- Closes the top of a pipette's removable cylinder, holds its seal spring down, and pulls the piston off the drive's magnet when the cylinder is taken away.
- Heights are from the cylinder's top face, upward.
- Cylinder: internal thread 13 × 0.75 mm, 4 mm deep; top face 15.7 mm across.
- Spring: 9.6 mm inside, 11.1 mm outside, upper end to be held at -3.5 mm against 6.9 N.
- Piston head: 9 mm across; its top rises to 6.5 mm at the drive's hard stop and mustn't touch the cap there.
- Drive tube: passes through the cap to the head, up to 8.13 mm across.
- Magnet: holds the head with up to 11 N.
- Room: a bore 14 mm wide at height 0, 13.8 mm at its end, 10.5 mm up.
- Air above the seal must escape.
- Sample vapour; steam at 121 °C for 20 minutes.
- Quantity: 10,000 a year.

The cap must let the drive tube through but not the piston's head. Its roof has an 8.4 mm hole: 0.13 mm clear of the tube all round, and 0.6 mm smaller than the head. When the cylinder is pulled down, the roof catches the head's rim and draws it off the magnet. The gap round the tube also vents the space above the seal.

The roof's underside lies at 7 mm, 0.5 mm above the head's highest place, so the head never knocks on it in use. The roof is 1.5 mm thick.

A threaded spigot, 3.5 mm long, ends exactly where the spring must be held. The shoulder above it lands on the cylinder's top face, so screwing the cap home sets the spring's length without measuring.

It is moulded in PVDF, which bears the steam and most vapours under the spring's constant push. Eight flutes in the side hold the cap while the mould's threaded half unscrews.

The part in FreeCAD (millimetres):

```python
"""Piston cap."""

import FreeCAD as App
import Part
from FreeCAD import Vector

CAP_THREAD, CAP_SPIGOT, CAP_H, CAP_ROOF = (13, 0.75), 3.5, 8.5, 1.5
FLUTES = 4
PISTON_HEAD = (9, 2)
TUBE_D = 8.2


def profile(*points):
    """Half a section through a round piece, from (diameter, z)."""
    corners = [Vector(d / 2, 0, z) for d, z in points]
    return Part.Face(Part.makePolygon(corners + corners[:1]))


roof = CAP_H - CAP_ROOF
cap = profile((PISTON_HEAD[0] + 0.6, -CAP_SPIGOT), (CAP_THREAD[0], -CAP_SPIGOT), (CAP_THREAD[0], 0), (13.75, 0), (13.58, CAP_H), (TUBE_D + 0.2, CAP_H),
              (TUBE_D + 0.2, roof), (PISTON_HEAD[0] + 0.4, roof)).revolve(Vector(0, 0, 0), Vector(0, 0, 1), 360)

flute = Part.makeCone(1.3, 1.5, CAP_H, Vector(7.6, 0, 1))
for i in range(2 * FLUTES):
    cap = cap.cut(flute.rotated(Vector(0, 0, 0), Vector(0, 0, 1), i * 360 / (2 * FLUTES)))

result = cap
Part.show(result)
```
